- Clamps the outer rings of a bearing pair in a housing, so that a lead screw has no end play.
- Datum: the rear bearing's outer face; positive away from it.
- Bearing: outer ring 9 mm outside, its face 7.4 mm inside. Nothing else on it may be touched; its shield lies 0.3 mm behind that face.
- Housing: a lip of 7.3 mm bore stops the front bearing's outer ring at -8 mm. M10 x 0.5 thread, usable from 1.9 to 5 mm. The part must not stand out beyond 5 mm, because a set screw is reached there.
- Turning inside it: a nut 6.4 mm over its corners, up to 2.4 mm, then a 6 mm coupling from 3.5 mm.
- Thrust to hold: 87 N, reversing.
- Tightened from the rear, before the coupling is fitted, with medium thread locker on its thread.
- One per actuator, 1,500 a year.

The clamp force must stay well above the 87 N thrust, or the outer rings would shift at each reversal. Tightened to 0.5 N m, the M10 x 0.5 thread gives roughly 0.5/(0.2 × 0.010) = 250 N. The fine pitch also fits a thin ring.

It is turned from 303 stainless, which cuts clean fine threads.

A nose 8.9 mm across and 2 mm long reaches ahead of the thread and presses on the outer ring alone. The bore is 7.3 mm, so the nut's corners turn inside it with about 0.45 mm to spare. The coupling has 0.65 mm.

The thread is 3 mm long, which brings the ring to 5 mm, flush with the housing. There is no room for a hexagon, so a slot across the rear face, 1.5 mm wide and 0.8 deep, takes a forked driver that straddles the screw.

CAD program (OpenSCAD, mm):

```openscad
// Retainer. Tightened to 0.5 N m, it clamps both outer rings face to face against the housing's lip; none of that force passes the balls.

$fn = 96;

EDGE = 0.3;  // lead-in chamfers
ABUTMENT_D = 7.3;  // bore of the housing's lip and of the retainer: they touch the outer rings only
RETAINER_THREAD = 10;
RETAINER_THREAD_L = 3;
RETAINER_L = 5;
RETAINER_NOSE_D = 8.9;
RETAINER_SLOT_W = 1.5;
RETAINER_SLOT_DEPTH = 0.8;
eps = 0.01;

nose_l = RETAINER_L - RETAINER_THREAD_L;

module retainer() {
    difference() {
        rotate_extrude()
            polygon([
                [ABUTMENT_D / 2, 0],
                [RETAINER_NOSE_D / 2, 0],
                [RETAINER_NOSE_D / 2, nose_l],
                [RETAINER_THREAD / 2 - EDGE, nose_l],
                [RETAINER_THREAD / 2, nose_l + EDGE],
                [RETAINER_THREAD / 2, RETAINER_L],
                [ABUTMENT_D / 2, RETAINER_L]
            ]);
        translate([-RETAINER_THREAD, -RETAINER_SLOT_W / 2, RETAINER_L - RETAINER_SLOT_DEPTH])
            cube([2 * RETAINER_THREAD, RETAINER_SLOT_W, RETAINER_SLOT_DEPTH + eps]);
    }
}

retainer();
```
